Eight motor controllers sit under the rotors of a crop-spraying drone, and each needs a housing that keeps spray out and passes heat to the rotor's wash; that makes 1,600 a year. Measured from the middle of the inlet end on the mounting face, the housing is held to M4 threads 6 and 180 mm along and 34 mm to either side, with a flat closing plate 1.5 mm thick, bedded in silicone sealant, in between. Inside goes a power bridge of 150 x 96 mm, 16.3 mm deep, with 18 transistors on top between 80 and 124 mm along, which carries 120 A steadily and 212 A for ten seconds; its three motor leads leave at the far end through a gland that needs 10 mm holes at 18 mm pitch, 22 mm up, in a wall of at most 3.6 mm, and a lamp on the roof needs a lead 22 mm along.

Heat and 1,600 pieces a year point to a die casting: A380 fills thin fins, and the tool is soon paid for. The box is 186 x 112 mm and its roof stands 34 mm above the mounting face. Walls and roof are 2.5 mm, and the sides lean 2 degrees to leave the die.

The transistors are bonded straight to the roof. Nine fins, 3.2 mm thick and 6 mm high, run across the box from 74 to 130 mm along, so they cover the whole hot field and little else. A hood 8 mm high gives room over the motor terminals.

The four screws pass through pillars inside the box, so they clamp casting and plate without bending the roof. Their cored holes widen from 4.5 to 5.4 mm for draft. Only the three gland holes and the lamp's 5 mm hole are drilled. Powder coating keeps fertiliser off the alloy.

The model, in build123d:

```python
"""Controller case."""

from collections import namedtuple
from math import radians, sin, tan
from build123d import *

Bore = namedtuple("Bore", "at along d depth kind sink", defaults=("through", 0))
PITCH = {3: 0.5, 4: 0.7, 5: 0.8, 6: 1, 8: 1.25, 10: 1.5, 12: 1.75, 36: 2}
X = Vector(1, 0, 0)
Z = Vector(0, 0, 1)
BOTH = (1, -1)
CUT = Mode.SUBTRACT
esc_l = 186
esc_w = 112
esc_h = 34
esc_lid_t = 1.5
esc_screw_xs, esc_screw_y = (6, 180), 34
esc_screws = [(x, y * esc_screw_y) for x in esc_screw_xs for y in BOTH]
phase_ys, phase_z = (-18, 0, 18), 22


def rounded_wire(corners, radii, closed=True):
    """A chain of lines through corners, with a tangent arc at each corner that has a radius."""
    ends = []
    for k, (corner, r) in enumerate(zip(corners, radii)):
        if not r:
            ends.append((corner,))
            continue
        back, on = (corners[k - 1] - corner).normalized(), (corners[(k + 1) % len(corners)] - corner).normalized()
        half = radians(back.get_angle(on)) / 2
        ends.append((corner + back * (r / tan(half)), corner + (back + on).normalized() * (r / sin(half) - r), corner + on * (r / tan(half))))
    edges = []
    for k, end in enumerate(ends):
        if len(end) == 3:
            edges.append(Edge.make_three_point_arc(*end))
        following = ends[(k + 1) % len(ends)][0]
        if (closed or k < len(ends) - 1) and (following - end[-1]).length > 1e-6:
            edges.append(Edge.make_line(end[-1], following))
    return Wire(edges)


def sketch(plane, corners):
    """A face on plane through corners (u, v) or (u, v, radius)."""
    if sum(a[0] * b[1] - b[0] * a[1] for a, b in zip(corners, corners[1:] + corners[:1])) < 0:
        corners = corners[::-1]
    return Face(rounded_wire([plane.from_local_coords((c[0], c[1], 0)) for c in corners], [c[2] if len(c) > 2 else 0 for c in corners]))


def rect(w, h, r=0, u=0, v=0):
    return [(u + a * w / 2, v + b * h / 2, r) for a, b in ((1, 1), (-1, 1), (-1, -1), (1, -1))]


def at_z(z):
    return Plane.XY.offset(z)


def inset(corners, by):
    """The outline moved inward, its radii following."""
    sense = 1 if sum(a[0] * b[1] - b[0] * a[1] for a, b in zip(corners, corners[1:] + corners[:1])) > 0 else -1
    flat, smaller = [Vector(c[0], c[1]) for c in corners], []
    for k, c in enumerate(corners):
        a, b = (Z.cross(side).normalized() * sense for side in (flat[k] - flat[k - 1], flat[(k + 1) % len(flat)] - flat[k]))
        moved = flat[k] + (a + b) * (by / (1 + a.dot(b)))
        convex = 1 if a.cross(b).Z * sense > 0 else -1
        smaller.append((moved.X, moved.Y, c[2] - convex * by if len(c) > 2 and c[2] else 0))
    return smaller


def drafted(plane, corners, depth, draft, mode=Mode.ADD):
    """A pad whose sides lean in by the draft angle."""
    loft([sketch(plane, corners), sketch(plane.offset(depth), inset(corners, abs(depth) * tan(radians(draft))))], ruled=True, mode=mode)


def turned(profile, at=(0, 0, 0), axis=Z, mode=Mode.ADD):
    """Revolves the profile (radius, distance along the axis)."""
    across = X if abs(axis.X) < 1e-9 else Z.cross(axis).normalized()
    revolve(sketch(Plane(at, across, across.cross(axis)), profile), Axis(at, axis), mode=mode)


def drill(holes):
    """Cuts machined holes; a blind thread has its tap drill's run-out and point below it."""
    tools = []
    for hole in holes:
        r, way = hole.d / 2, Vector(hole.along)
        profile = [(0, 0), *([(hole.sink / 2, 0), (r, hole.sink / 2 - r)] if hole.sink else [(r, 0)]), (r, hole.depth)]
        if hole.kind == "tap":
            core, floor = round(hole.d - PITCH[hole.d], 1) / 2, hole.depth + 3 * PITCH[hole.d]
            profile += [(core, hole.depth), (core, floor), (0, floor + core * 0.6)]
        else:
            profile.append((0, hole.depth + r * 0.6 * (hole.kind == "blind")))
        across = Plane(hole.at, z_dir=way).x_dir
        tools.append(Solid.revolve(sketch(Plane(hole.at, across, across.cross(way)), profile), 360, Axis(hole.at, way)))
    if tools:
        add(tools, mode=CUT)


arm_lamp_at = Vector(22, 0, esc_h)
esc_case_holes = [*[Bore((esc_l, y, phase_z), -X, 10, 6) for y in phase_ys], Bore(arm_lamp_at, -Z, 5, 2.5)]


def controller_room():
    with BuildPart() as room:
        drafted(at_z(esc_lid_t), rect(esc_l - 5, esc_w - 5, 4.5, esc_l / 2), esc_h - esc_lid_t - 2.5, 2)
        drafted(at_z(esc_h - 3), rect(31, 79, 3, 154), 8.5, 4)
        for x, y in esc_screws:
            drafted(at_z(esc_h), rect(20, 9.4, 4.5, x + (-5.3 if x < esc_l / 2 else 5.3), y), -esc_h, 1, CUT)
    return room.part


holes = esc_case_holes

room = controller_room()
with BuildPart() as case:
    drafted(at_z(esc_lid_t), rect(esc_l, esc_w, 7, esc_l / 2), esc_h - esc_lid_t, 2)
    drafted(at_z(esc_h), rect(36, 84, 5, 154), 8, 4)  # hood over the phase terminals
    for k in range(9):
        drafted(at_z(esc_h), rect(3.2, esc_w - 8, 0, 76 + 6.5 * k), 6, 4)  # cooling fins
    add(room, mode=CUT)
    for x, y in esc_screws:
        turned([(0, 0), (2.25, 0), (2.7, esc_h), (0, esc_h)], (x, y, 0), mode=CUT)
    drill(holes)

result = case.part
```
